- Passes a spring's push to the outer ring of a ball bearing in a vacuum pump, and limits how far the spindle can drop.
- Datum: the bearing's lower face. The outer ring there spans Ø21.2 to Ø26. The inner ring, up to Ø14.8, turns at 27,000 rpm and must not be touched, nor may the balls and cage between.
- A lock nut, 15 mm over its corners, turns with the shaft directly below the inner ring.
- The spring, Ø16.9 to Ø20.5, pushes up from below with 68 N.
- The housing bore is Ø26.2. Its ledge, from Ø21 outward, lies 2.25 mm below the datum; the spindle may sink 0.25 mm before it stops there.
- The bearing floats sideways on rubber, by up to 0.1 mm.
- Surroundings: vacuum and PFPE grease.
- 1,000 a year.

The push has to reach the outer ring alone, while the inner ring and a nut spin close by. A washer turned from 304 bar does this, and stainless steel needs no coating in the vacuum. Both faces are machined, so that the spring loads the bearing evenly.

- It is 2 mm thick, which leaves the 0.25 mm of travel above the ledge.
- The outside is Ø25.95, so it can follow the bearing's 0.1 mm of float in the Ø26.2 bore.
- The Ø16.4 bore clears the nut's corners by 0.7 mm and the inner ring by 0.8 mm.
- The upper face is sunk 0.6 mm inside Ø22. Only the rim beyond that touches, and its inner edge lies 0.4 mm outside the balls and cage.
- The spring pushes under the remaining 1.4 mm, 1.65 mm inside the rim. Nothing clamps the rim, so the whole ring dishes, and the stress runs round it and is highest at the bore: about 6 × 68 × 1.65 / (2π × 1.4² × 8.2 × ln(25.95 / 16.4)) = 14.5 MPa, which is little for this steel.

CAD program (CadQuery, mm):

```python
"""Thrust ring. Leads the spring's push to the bearing's outer ring alone.

z = 0 is the ring's underside; the bearing's lower face, the datum, is at z = 2.
"""

import cadquery as cq

SLIP = 0.025
BEARING_R = 13
ABUTMENT_R = 11
THRUST_H, THRUST_BORE_R, RING_RELIEF = 2, 8.2, 0.6

thrust = (
    cq.Workplane("XY")
    .circle(BEARING_R - SLIP)
    .extrude(THRUST_H)
    .faces(">Z")
    .workplane()
    .cboreHole(2 * THRUST_BORE_R, 2 * ABUTMENT_R, RING_RELIEF)
)

result = thrust
```
